Each suction pad of a glass lifter swivels on a cross bolt between two upright ears on its holder plate. We need the ear.

- The bolt is M10, and its axis is 13.4 mm above the holder plate.
- The plate is 80 mm wide along the ear's foot.
- A fixed block, 25.4 mm square, sits between the two ears, 0.7 mm clear of the holder plate. A nylon washer, 20 mm in diameter and 2 mm thick, lies between block and ear.
- The pad swivels 3° each way.
- With the pane upright and one vacuum circuit dead, two pads may hold 450 kg between them, 2.2 kN each. The upright pane is turned by hand, and the bolt passes through vertical and level with it. So one ear takes up to 2.2 kN sideways at the bolt's height, and up to 2.2 kN acts across the bolt.
- Sixteen per lifter, 2,400 a year, used outdoors.

The sideways push decides, not the pull on the hole. It bends the ear about its foot: 2.2 kN x 13.4 mm = 29.5 N m. So the ear is wide at the bottom, 44 mm, and tapers to a 12 mm radius round the bolt. In 4.76 mm plate the foot's section modulus is 166 mm³, which gives about 178 MPa, half the yield of S355.

The crown leaves 6.9 mm of steel round the hole. It also backs the nylon washer over its full 20 mm.

At 2,400 a year a flat profile from the laser is the natural choice, and the foot's straight edge stands on the holder plate for welding. With a square foot, though, that weld would be too weak. The push pulls at the ear's inner face, where the block leaves only 2 mm for a fillet, and a fillet of 3.3 mm throat on the outside alone would see about 370 MPa, above yield. So the foot has a 45° bevel, 4 mm deep, milled along the outer edge after cutting, which leaves 0.8 mm to stand on. The weld goes from there right through to the inner face, where its root may stand out 1 mm at most. It is then as thick as the plate, and sees the same 178 MPa. On the outside it is ground flush with the ear, because the corners of the bolt's head and nut reach down to 4.2 mm above the holder plate. Both ears are the same part, turned so that their bevels face away from the block.
 Two ears share one bolt, so their 10.2 mm holes are drilled in line in a jig after welding. Laser-cut holes would carry the welding error into the swivel.

CAD program (build123d, mm):

```python
"""Holder lug.

The bolt's axis is the Z axis, and the holder plate's face lies at y = -13.41.
The face away from the swivel block lies at z = 0.
PAD_H and SWIVEL_Z are heights from the pad's face.
"""

from build123d import *

T5 = 4.76
T10 = 9.53
PAD_SEAT = 14
PAD_H = PAD_SEAT + T10
HOLDER_LUG_W = 44
HOLDER_LUG_R = 12
SWIVEL_Z = 41.7
SWIVEL_HOLE = 10.2
FOOT_BEVEL = 4  # at 45 degrees, for a weld right through to the inner face


def hole(at, along, depth, **sizes):
    return dict(at=list(at), along=list(along), depth=depth, **sizes)


def drilled(holes):
    """What drill, tap and reamer take out."""
    tools = []
    for h in holes:
        plane, r = Plane(origin=h["at"], z_dir=h["along"]), h.get("ream", h["d"]) / 2
        tools += [Solid.make_cylinder(r, h["depth"], plane), Solid.make_cone(r, 0, 0.6 * r, plane.offset(h["depth"]))]
        if "tap" in h:
            tools.append(Solid.make_cylinder(h["tap"] / 2, h["tap_depth"], plane))
    return tools


def through(points, thickness, **sizes):
    """Holes through a plate that lies on z = 0."""
    more = dict(tap_depth=thickness + 3) if "tap" in sizes else {}
    return [hole((x, y, thickness), (0, 0, -1), thickness + 6, **sizes, **more) for x, y in points]


HOLDER_LUG_HOLES = through([(0, 0)], T5, d=SWIVEL_HOLE)

foot = PAD_H + T5 - SWIVEL_Z
with BuildPart() as lug:
    with BuildSketch():
        with BuildLine():
            crown = CenterArc((0, 0), HOLDER_LUG_R, 35, 110)
            Polyline(crown @ 1, (-HOLDER_LUG_W / 2, foot + 3), (-HOLDER_LUG_W / 2, foot), (HOLDER_LUG_W / 2, foot), (HOLDER_LUG_W / 2, foot + 3), crown @ 0)
        make_face()
    extrude(amount=T5)
    with BuildSketch(Plane.YZ):
        Polygon((foot, 0), (foot + FOOT_BEVEL, 0), (foot, FOOT_BEVEL), align=None)
    extrude(amount=HOLDER_LUG_W, both=True, mode=Mode.SUBTRACT)
    add(drilled(HOLDER_LUG_HOLES), mode=Mode.SUBTRACT)

result = lug.part
```
